A technician pulls a 0.82 kg power module out of a server by this part, with the fan's warm exhaust blowing past it. Datum: case's left side (x), inlet panel (y, negative towards the user), underside (z).

Requirements:
- Take a 150 N straight pull, with room for two fingers.
- Left fixing: a steel lug, x 0 to 0.8, y −7.5 to −16.5, z 15.05 to 23.45, with a countersunk hole for a 3 mm screw at y −12.2, z 19.25.
- Right fixing: an M3 thread in the fan face (y −7.5) at x 49.1, z 13.2.
- Shade the fan outlet as little as possible: 38 across, centred x 24.3, z 21.2.
- Leave a lamp visible at x 47.9, z 31.
- Stay left of x 54.4, where the mains inlet begins, and within 45 ahead of the panel.
- Flame-retardant; 300,000 a year.

A flat U does the job with the least shade: 5 thick in height, 8.2 deep in the direction of pull. It leaves 35.9 x 23.8 for the fingers and ends 39.5 ahead of the panel.

The material is PA6-GF30 V0, injection moulded. The tool parts at mid-thickness, so 1.5 deep pockets come from both faces and leave a 2 mm web between 1.4 rims. Ribs cross the pockets. At mid-grip, 150 N gives 150 × 44 / 4 / 46 = 36 MPa.

The left end is a shoe that fits over the lug with 0.1 of play above and below. Behind it a 6 mm boss, 7.5 long, has a 2.5 pilot hole for a thread-forming screw.

The right leg ends in a 2.5 thick pad that reaches down to the M3 thread. That screw sits 6 below the leg's centre, so two 1.2 gussets carry the offset pull. The foot starts at x 44.7, beside the outlet, and stays below the lamp.

The part in FreeCAD (millimetres):

```python
"""Handle. x and y run from the brief's datum; z = 0 is the handle's mid-thickness, 19.25 above the case's underside."""

import math

import FreeCAD as App
import Part
from FreeCAD import Vector

H = 38.5
T = 0.8
NOSE, NOSE_W = -7.5, 53.5  # the fan face stands ahead of the inlet face
SCREW_HOLE = 3.4
PILOT_D = 2.5

HANDLE_Z, HANDLE_T, HANDLE_X, HANDLE_Y, HANDLE_R, HANDLE_W = H / 2, 5, (1.2, NOSE_W), -39.5, 16, 8.2
RIM, RIB, POCKET, POCKET_R, RIB_PITCH, LEG_RIB_Y = 1.4, 1.2, 1.5, 0.4, 9.1, -21.5
LUG_Y, LUG_H, SHOE_Y, SHOE_H, SHOE_T, BOSS_D, BOSS_L = -16.5, 8.4, -17.4, 11.6, 3, 6, 7.5
FOOT_Z, FOOT_W, FOOT_T, GUSSET_T, GUSSET_Y = 9.8, 8.8, 2.5, 1.2, (-11, -15)
LUG_SEAT = -12.2
FOOT_SCREW = (NOSE_W - FOOT_W / 2, 13.2)

ORIGIN, X, Y, Z = Vector(0, 0, 0), Vector(1, 0, 0), Vector(0, 1, 0), Vector(0, 0, 1)


def around(centre, size):
    return centre - size / 2, centre + size / 2


def block(x, y, z):
    """A box between three ranges."""
    return Part.makeBox(x[1] - x[0], y[1] - y[0], z[1] - z[0], Vector(x[0], y[0], z[0]))


def tapered(x, y, z, taper):
    """A box between three ranges, its sides leaning in by taper degrees as it rises."""
    d = (z[1] - z[0]) * math.tan(math.radians(taper))
    front = Part.Face(Part.makePolygon([
        Vector(x[0], y[0], z[0]),
        Vector(x[1], y[0], z[0]),
        Vector(x[1] - d, y[0], z[1]),
        Vector(x[0] + d, y[0], z[1]),
        Vector(x[0], y[0], z[0]),
    ]))
    side = Part.Face(Part.makePolygon([
        Vector(x[0], y[0], z[0]),
        Vector(x[0], y[1], z[0]),
        Vector(x[0], y[1] - d, z[1]),
        Vector(x[0], y[0] + d, z[1]),
        Vector(x[0], y[0], z[0]),
    ]))
    return front.extrude(Y * (y[1] - y[0])).common(side.extrude(X * (x[1] - x[0])))


(x0, x1), middle, half = HANDLE_X, sum(HANDLE_X) / 2, HANDLE_T / 2
corner_y, foot_x = HANDLE_Y + HANDLE_R, (x1 - FOOT_W, x1)


def bow(inset, z):
    """The face of the bow, drawn in by inset, at height z."""
    inner = HANDLE_W - inset
    left, right = x0 + HANDLE_R, x1 - HANDLE_R

    def line(xa, ya, xb, yb):
        return Part.makeLine(Vector(xa, ya, z), Vector(xb, yb, z))

    def arc(x, depth, start):
        return Part.makeCircle(HANDLE_R - depth, Vector(x, corner_y, z), Z, start, start + 90)

    return Part.Face(Part.Wire([
        line(x0 + inset, SHOE_Y - inset, x0 + inset, corner_y),
        arc(left, inset, 180),
        line(left, HANDLE_Y + inset, right, HANDLE_Y + inset),
        arc(right, inset, 270),
        line(x1 - inset, corner_y, x1 - inset, NOSE - inset),
        line(x1 - inset, NOSE - inset, x1 - inner, NOSE - inset),
        line(x1 - inner, NOSE - inset, x1 - inner, corner_y),
        arc(right, inner, 270),
        line(right, HANDLE_Y + inner, left, HANDLE_Y + inner),
        arc(left, inner, 180),
        line(x0 + inner, corner_y, x0 + inner, SHOE_Y - inset),
        line(x0 + inner, SHOE_Y - inset, x0 + inset, SHOE_Y - inset),
    ]))


# pockets between the ribs
pockets = bow(RIM, half - POCKET).extrude(Vector(0, 0, POCKET))
for i in (-1, 0, 1):
    pockets = pockets.cut(
        block(around(middle + i * RIB_PITCH, RIB), around(HANDLE_Y, 2 * HANDLE_W), (0, HANDLE_T))
    )
for x, angle in ((x0 + HANDLE_R, -135), (x1 - HANDLE_R, -45)):
    pockets = pockets.cut(
        block((0, HANDLE_R), around(0, RIB), (0, HANDLE_T))
        .rotated(ORIGIN, Z, angle)
        .translated(Vector(x, corner_y, 0))
    )
pockets = pockets.cut(block(foot_x, around(LEG_RIB_Y, RIB), (0, HANDLE_T)))


def is_pocket_corner(edge):
    """An upright edge, but not one where a straight runs into an arc."""
    c = edge.CenterOfMass
    return abs(c.z - (half - POCKET / 2)) < 0.01 and min(
        abs(c.y - corner_y),
        abs(abs(c.x - middle) - (x1 - HANDLE_R - middle)),
    ) > 0.01


pockets = Part.makeCompound([
    s.makeFillet(POCKET_R, [e for e in s.Edges if is_pocket_corner(e)])
    for s in pockets.Solids
])


def is_rim(edge):
    """An edge along the top or bottom of the bow, but not across its ends."""
    c = edge.CenterOfMass
    return abs(abs(c.z) - half) < 0.01 and (
        c.y < SHOE_Y - 1 or (c.x > middle and c.y < NOSE - 1)
    )


handle = bow(0, -half).extrude(Vector(0, 0, HANDLE_T))
handle = handle.makeFillet(0.6, [e for e in handle.Edges if is_rim(e)])
handle = handle.cut(pockets).cut(pockets.mirror(ORIGIN, Z))

# left shoe: fits over the wall's lug, with a boss for the screw
shoe = tapered((0, SHOE_T), (SHOE_Y, NOSE - 0.2), (0, SHOE_H / 2), 0.5)
shoe = (
    shoe.fuse(shoe.mirror(ORIGIN, Z))
    .fuse(block((x0, x0 + HANDLE_W - 2), (SHOE_Y, LUG_SEAT), (-1, 1)))
    .fuse(Part.makeCylinder(BOSS_D / 2, BOSS_L, Vector(T, LUG_SEAT, 0), X))
    .cut(Part.makeCylinder(PILOT_D / 2, T + BOSS_L, Vector(0, LUG_SEAT, 0), X))
    .cut(block((0, T), (LUG_Y - 0.1, NOSE), around(0, LUG_H + 0.2)))
    .removeSplitter()
)
handle = handle.fuse(shoe)

# right foot: a pad between two gussets
low = FOOT_Z - HANDLE_Z
slope = Part.Face(Part.makePolygon([
    Vector(foot_x[0], GUSSET_Y[1], -half),
    Vector(foot_x[0], GUSSET_Y[1], low),
    Vector(foot_x[0], GUSSET_Y[0], low),
    Vector(foot_x[0], GUSSET_Y[1], -half),
]))
handle = (
    handle
    .fuse(tapered(foot_x, (GUSSET_Y[1], NOSE + 1), (0, -low), 0.6).mirror(ORIGIN, Z))
    .cut(
        tapered(
            (foot_x[0] + GUSSET_T, x1 - GUSSET_T),
            (GUSSET_Y[1] - 1, NOSE - FOOT_T),
            (low, POCKET - half),
            0.6,
        )
    )
    .cut(slope.extrude(Vector(FOOT_W, 0, 0)))
    .cut(block(foot_x, (NOSE, 0), (low, half)))
    .cut(
        Part.makeCylinder(
            SCREW_HOLE / 2,
            FOOT_T + 1,
            Vector(FOOT_SCREW[0], NOSE, FOOT_SCREW[1] - HANDLE_Z),
            -Y,
        )
    )
)

result = handle.removeSplitter()
Part.show(result)
```
